- Holds a 12 V backup battery on the equipment deck of a delivery vehicle.
- The battery is 98 mm wide, 151 long and 95 high, and weighs 3.7 kg. Its lead leaves at the middle of the top.
- The deck is flat aluminium sheet. It has two 3.8 mm pilot holes for 4.8 mm tapping screws, 60 mm to each side of the battery's middle, across its width.
- Potholes try to lift the battery with 110 N and shift it in any direction.
- Dry, closed space; the battery should get air on all sides.
- It must come off from above, with a screwdriver.
- Five a year.

At five a year a printed frame in PA12 does the work of several brackets, and it doesn't conduct if it touches a terminal.

It is an open-bottomed box set over the battery, with 3 mm walls and 0.5 mm of play on each side. Its inside is 98 mm high, 3 more than the battery, and a soft sponge strip 5 mm thick and 10 wide is stuck under the rim along both short sides; squeezed to about 3 mm, it holds the battery down. An inside of exactly 95 mm would leave nothing for the tolerance of battery and print: a battery 1 mm lower would rattle, and one 1 mm higher would keep the ears off the deck, so that the screws bend them. Here the strip takes up either, at 4 mm or at 2. The top is cut away to a rim that laps the battery by 12 mm all round and leaves the lead free. Windows 55 mm high open all four walls to the air; corner posts and a band at top and bottom remain.

Two ears, 20 mm wide and 3 thick, take the screws 7.5 mm outside the walls. Each sees 55 N, so 55 × 7.5 / 30 mm³ = 14 MPa, which nylon bears easily.

CAD program (FreeCAD, mm):

```python
"""Backup cradle. Its rim holds the battery down on the deck."""

import FreeCAD as App
import Part
from FreeCAD import Vector

PANEL_HOLE = 5.5
SHEET = 3
BACKUP_BATTERY = (98, 151, 95)  # w, l, h
COVER_EAR = 11
STRIP_ROOM = 3  # over the battery, for a sponge strip 5 thick, squeezed under the rim's short sides
SIDES = (1, -1)


def centred_box(w, l, h, z=0):
    """Centred on the Z axis, with its underside at z."""
    return Part.makeBox(w, l, h, Vector(-w / 2, -l / 2, z))


def cover_screws(w):
    return [Vector(s * (w / 2 + COVER_EAR), 0, 0) for s in SIDES]


def unit_cover(w, l, h, play):
    """Open underneath, with an ear at each side."""
    x = w / 2 + COVER_EAR
    r = 20 / 2
    slot = Part.Wire([
        Part.LineSegment(Vector(-x, -r, 0), Vector(x, -r, 0)).toShape(),
        Part.Arc(Vector(x, -r, 0), Vector(x + r, 0, 0), Vector(x, r, 0)).toShape(),
        Part.LineSegment(Vector(x, r, 0), Vector(-x, r, 0)).toShape(),
        Part.Arc(Vector(-x, r, 0), Vector(-x - r, 0, 0), Vector(-x, -r, 0)).toShape(),
    ])
    ears = Part.Face(slot).extrude(Vector(0, 0, SHEET))

    shell = centred_box(w + 2 * (play + SHEET), l + 2 * (play + SHEET), h + SHEET)
    corners = [e for e in shell.Edges if e.BoundBox.ZLength > h]
    shell = shell.makeFillet(5, corners)

    cover = shell.fuse(ears).removeSplitter()
    cover = cover.cut(centred_box(w + 2 * play, l + 2 * play, h))
    for p in cover_screws(w):
        cover = cover.cut(Part.makeCylinder(PANEL_HOLE / 2, SHEET + 2, p - Vector(0, 0, 1)))
    return cover


w, l, h = BACKUP_BATTERY
blank = unit_cover(w, l, h + STRIP_ROOM, 0.5)
window_z = h / 2 - (h - 40) / 2
cradle = blank.cut(centred_box(w - 24, l - 24, 3 * h, -3 * h / 2))
cradle = cradle.cut(centred_box(2 * w, l - 50, h - 40, window_z))
cradle = cradle.cut(centred_box(w - 40, 2 * l, h - 40, window_z))

result = cradle.removeSplitter()
Part.show(result)
```
